Each pass of a wood copy lathe is limited by an M14 × 2 screw that presses on the cutter's lever, and the screw needs an arm to hold it. The arm stands on the front of an upright steel plate, 63.5 mm wide and 25.4 mm high, where bolt heads leave the middle 38.8 mm free; the screw's axis meets the arm's upper face 39.2 mm in front of the plate and 9 mm above its lower edge, with its top leaning 22° forward. Made 300 times a year for a dusty shop, it takes 180 N along the screw, and when the screw is turned fully in, the knob's 16 mm hub comes down on it.

The arm has to lie square to a screw that leans 22°. A flat bar sawn with a 22° mitre does that with no milling: the mitred end lies flat on the plate and is welded there. S235 welds easily.

The bar is 28.6 × 11.1 mm. Its thickness gives five and a half turns of the M14 × 2 thread, and its width leaves 7.3 mm of steel at each side of the thread and 5 mm of space to the bolt heads. The front end stands 14 mm beyond the screw's axis, so the knob's hub lands wholly on the bar.

At the plate the screw's push bends the arm with 180 N × 42 mm = 7.6 N m, or 13 MPa. The thread is tapped after welding, so that heat cannot pull it out of line.

CAD program (build123d, mm):

```python
"""Depth screw lug. About the point where the depth screw enters its upper face, with z up along the screw: drawn level, it is tilted 22 degrees in place, where its mitred end lies on the upright plate."""

from math import cos, radians, tan
from build123d import *

X, Y, Z = Vector(1, 0, 0), Vector(0, 1, 0), Vector(0, 0, 1)
ADD = Mode.ADD
CUT = Mode.SUBTRACT
PL5 = 4.76
QUILL_Y = 22
BRACKET_FRONT = -56
DEPTH_Y = -78
DEPTH_TILT = 22
LUG_W, LUG_T, LUG_FRONT = 28.575, 11.112, -14
LUG_END = (QUILL_Y + BRACKET_FRONT - PL5 - DEPTH_Y) / cos(radians(DEPTH_TILT))


def at(x=0, y=0, z=0, way=Z, across=None):
    """A place whose z points along way, and whose x along across."""
    across = across or (Y if abs(way.X) > 0.5 else X)
    return Plane(origin=(x, y, z), x_dir=across, z_dir=way).location


def both(size):
    return -size, size


def outline(points):
    """A sketch through corners (u, v), or (u, v, radius) where they are rounded."""
    with BuildSketch() as sketch:
        with BuildLine():
            Polyline(*[p[:2] for p in points], close=True)
        make_face()
        for u, v, radius in (p for p in points if len(p) == 3):
            fillet(sketch.vertices().sort_by_distance((u, v, 0))[0], radius)
    return sketch.sketch


def slab(axis, shape, start, end, mode=ADD):
    """Extrudes corners or a sketch along an axis: "X" takes (y, z), "Y" (x, z), "Z" (x, y)."""
    plane, way = {"X": (Plane.YZ, X), "Y": (Plane.XZ, Y), "Z": (Plane.XY, Z)}[axis]
    sketch = outline(shape) if isinstance(shape, list) else shape
    extrude(Pos(way * start) * (plane * sketch), end - start, dir=way, mode=mode)


def rods(d, places, way, length, mode=ADD):
    with Locations(*[at(*p, way) for p in places]):
        Cylinder(d / 2, length, align=(Align.CENTER, Align.CENTER, Align.MIN), mode=mode)


def holes(d, places, way, depth):
    rods(d, places, way, depth, CUT)


with BuildPart() as part:
    slab("X", [(LUG_FRONT, 0), (LUG_FRONT, -LUG_T), (LUG_END - LUG_T * tan(radians(DEPTH_TILT)), -LUG_T), (LUG_END, 0)], *both(LUG_W / 2))
    holes(14, [(0, 0, 0)], -Z, LUG_T)

result = part.part
```
